- Gives screws a hold inside the end of a steel leg tube, 25 × 2 mm, that carries a locker cabinet.
- Datum: the tube's open end. Its lower wall has 9 mm holes at 26 and 100 mm, and the tube is straight for 245 mm.
- M8 × 20 screws come up through 2 mm of beam and the 2 mm tube wall.
- Worst load: a quarter of the 90 kg cabinet on a leg 295 mm from the tube's end. It pulls the outer screw with about 650 N.
- The inside can be reached only from the open end. The threads must stay in place when the leg frame is taken off.
- Coated together with the frame. 800 a year.

A nut can't be held inside the tube, and a thread in a 2 mm wall would be barely two turns. A solid bar with both threads solves it, and fixes their 74 mm spacing as well.

I saw it from 20 mm bright bar in S235. The tube's bore is 21 mm, so it slides in by hand, and the material welds to the tube at the open end, where it then stays. The length of 117 mm puts the bar's end 17 mm beyond the second hole's centre, which leaves 13 mm of metal.

The holes are cross drilled and tapped M8 right through in a jig. The screws reach about 16 mm into the bar, twice their diameter, which is ample for 650 N. Through holes also let chips and coating fluids out. The threads are masked while the frame is powder coated.

CAD program (OpenSCAD, mm):

```openscad
// Leg plug. Its z runs into the tube from the open end at z = 0; its x points up, the way the screws go in.

$fn = 96;

REST_AT = [138, 168];
CAB_X = 37;
LEG_D = 25;
LEG_WALL = 2;
LEG_END_X = 75;
LEG_BOLTS_MID = REST_AT[0];
PLUG_L = 117;
LEG_BOLTS_X = [LEG_BOLTS_MID - CAB_X, LEG_BOLTS_MID + CAB_X];  // so one beam with three holes serves both sides

LEG_BORE = LEG_D - 2 * LEG_WALL;
NUT_BAR_D = LEG_BORE - 1;

difference() {
    cylinder(d = NUT_BAR_D, h = PLUG_L);
    for (x = LEG_BOLTS_X)
        translate([0, 0, x - LEG_END_X])
            rotate([0, 90, 0])
                cylinder(d = 8, h = 2 * LEG_D, center = true);
}
```
